This gear passes the drive to the last wheel of a small toy gearbox. Datum: the floor of its chamber, on its own shaft.

- Shaft: a fixed steel pin, 2 mm across.
- Output wheel: 10 mm away, 30 teeth of module 0.5, shift −0.25, from 0.1 to 4.1 above the floor. It must turn at a third of this gear's speed. Its boss, 4.6 across, rises to 4.6.
- Driving pinion: on the output wheel's axis, 10 teeth, shift +0.25, from 4.7 to 7.5. It turns three times as fast as this gear.
- The next gear on the pin starts at 7.2. The chamber's radius is 8.15.
- Load: a clutch limits the output wheel to 0.12 N m. This gear runs at about 86 rpm, greased.
- 100,000 a year.

Two 3:1 steps on 10 mm centres fix the teeth at 10 and 30, so I mould pinion and wheel as one piece. Acetal runs on the steel pin without a bush; the bore is 2.1.

The output mesh carries the load: 0.12 N m / 7.5 mm = 16 N. Over the full 4 mm face that is about 16 / (4 x 0.5 x 0.3) = 27 MPa at the tooth root. A 1.8 mm face would see 59 MPa, so the pinion spans the whole output wheel. It runs from 0.1 above the floor to the underside of this gear's own wheel, 4.9 in all.

The wheel carries only a third of that force, 5.3 N, so 1.8 mm is wide enough. It lies from 5.0 to 6.8, clear of the boss below. A 4 mm hub rises to 7.1 and leaves 0.1 to the next gear.

A shift of +0.25 thickens the ten small teeth at the root. The wheel has −0.25, which keeps the centres at 10.

CAD program (CadQuery, mm):

```python
"""Long step gear. The fourth of the train: its pinion spans the wide output gear.
z = 0 lies 2.2 above the chamber's floor; GEAR_Z and OUTPUT_Z are heights in the whole toy."""

import math
import cadquery as cq

RUNNING_D = 2.1
MODULE, PINION_TEETH, WHEEL_TEETH, SHIFT, BACKLASH = 0.5, 10, 30, 0.25, 0.08
GEAR_Z = 111.7
GEAR_STEP = 2.5
GEAR_FACE = 1.8
OUTPUT_Z = 109.6

PRESSURE = math.radians(20)


def tooth_angle(teeth, shift, r):
    """Half the angle that an involute tooth takes up at radius r."""
    pitch = MODULE * teeth / 2
    roll = math.acos(min(pitch * math.cos(PRESSURE) / r, 1))
    return (MODULE * (math.pi / 2 + 2 * shift * math.tan(PRESSURE)) - BACKLASH / 2) / (2 * pitch) + math.tan(PRESSURE) - PRESSURE - math.tan(roll) + roll


def spur(teeth, shift, root, tip, gap_up=False):
    """Involute teeth from root to tip along z; a tooth, or a gap, points along +y."""
    pitch = MODULE * teeth / 2
    low, high = pitch - MODULE * (1.25 - shift), pitch + MODULE * (0.95 + shift)
    start = pitch * math.cos(PRESSURE)
    middle = (start + high) / 2

    def point(k, r, way):
        a = 2 * math.pi * (k + gap_up / 2) / teeth + way * tooth_angle(teeth, shift, r)
        return r * math.sin(a), r * math.cos(a)

    profile = cq.Workplane("XY", origin=(0, 0, root)).moveTo(*point(0, low, -1))
    for k in range(teeth):
        if k > 0:
            profile = profile.lineTo(*point(k, low, -1))
        profile = (
            profile.lineTo(*point(k, start, -1))
            .threePointArc(point(k, middle, -1), point(k, high, -1))
            .lineTo(*point(k, high, 1))
            .threePointArc(point(k, middle, 1), point(k, start, 1))
            .lineTo(*point(k, low, 1))
        )
    return profile.close().extrude(tip - root)


pinion_end = OUTPUT_Z - GEAR_Z

wheel = GEAR_STEP + 0.3
boss = cq.Workplane("XY", origin=(0, 0, wheel)).circle(4 / 2).extrude(2 * GEAR_STEP - 0.1 - wheel)

result = (
    spur(PINION_TEETH, SHIFT, pinion_end, wheel)
    .union(spur(WHEEL_TEETH, -SHIFT, wheel, wheel + GEAR_FACE, gap_up=True))
    .union(boss)
    .faces(">Z")
    .workplane(origin=(0, 0, 0))
    .hole(RUNNING_D)
)
```
